A 250 kg drum of welding wire stands upright on the steel deck of a travelling carriage, on a 3 mm rubber mat. When the carriage runs into its end stop, the drum must not slide forward into the mast and the cabinet. Design what holds it there.

The drum is 510 mm in diameter and weighs about 265 kg when full. Forward of its axis, the nearest obstacle is the corner of the mast's foot, 273 mm away. To the side, the deck ends 272 mm from the axis. A crane sets the drum down, and the crew guides it by hand from the rear, so the rear half stays open and no sharp corner may face them. Lifting height over the deck is limited to 250 mm.

Allow 15 m/s² at the stop, or 4 kN. 200 a year.

The drum is round and pushes forward, so the natural stop is a half ring round its front. It spreads the push instead of denting the drum at one point, and it centres each new drum.

The inside radius is 258 mm, 3 mm more than the drum's. With 6 mm of thickness the outside is at 264, which leaves 8 mm to the deck's edge and 9 to the mast's foot.

It is 225 mm high in front, under the lifting limit. Toward both ends the top edge curves down to 75 mm over an arc of 150, so the crew meets a rounded shoulder and no upright corner. If the ring had to hold 4 kN by its ends alone, each would carry 2 kN on 75 x 6 mm, or 4.4 MPa. The weld along the deck takes most of it anyway.

A strip of S235 is laser-cut with its curved corners while flat, then rolled. It is welded to the deck and painted.

The part in CadQuery (millimetres):

```python
"""Drum fence. A rolled half ring on the side toward the mast, with its upper corners rounded."""

import math
import cadquery as cq

FENCE_T, FENCE_RADIUS, FENCE_HEIGHT, FENCE_CORNER = 6, 258, 225, 150

outside = FENCE_RADIUS + FENCE_T
part = (
    cq.Workplane("YZ")
    .moveTo(FENCE_RADIUS, 0)
    .rect(FENCE_T, FENCE_HEIGHT, centered=False)
    .revolve(180, (0, 0, 0), (0, 1, 0))
)
for way in (-1, 1):
    edges = []
    for k in range(13):
        turn = math.radians(7.5 * k)
        swing = FENCE_CORNER * (1 - math.cos(turn)) / (FENCE_RADIUS + FENCE_T / 2)
        z = FENCE_HEIGHT - FENCE_CORNER * (1 - math.sin(turn)) + 0.01 * k
        edges.append([
            cq.Vector(-r * math.sin(swing), way * r * math.cos(swing), z)
            for r in (FENCE_RADIUS - 5, outside + 5)
        ])
    inner, outer = ([e[i] for e in edges] for i in (0, 1))
    face = cq.Face.makeRuledSurface(cq.Edge.makeSpline(inner), cq.Edge.makeSpline(outer))
    corner = cq.Solid.extrudeLinear(face, cq.Vector(0, 0, FENCE_HEIGHT))
    part = part.cut(cq.Workplane(obj=corner))

result = part
```
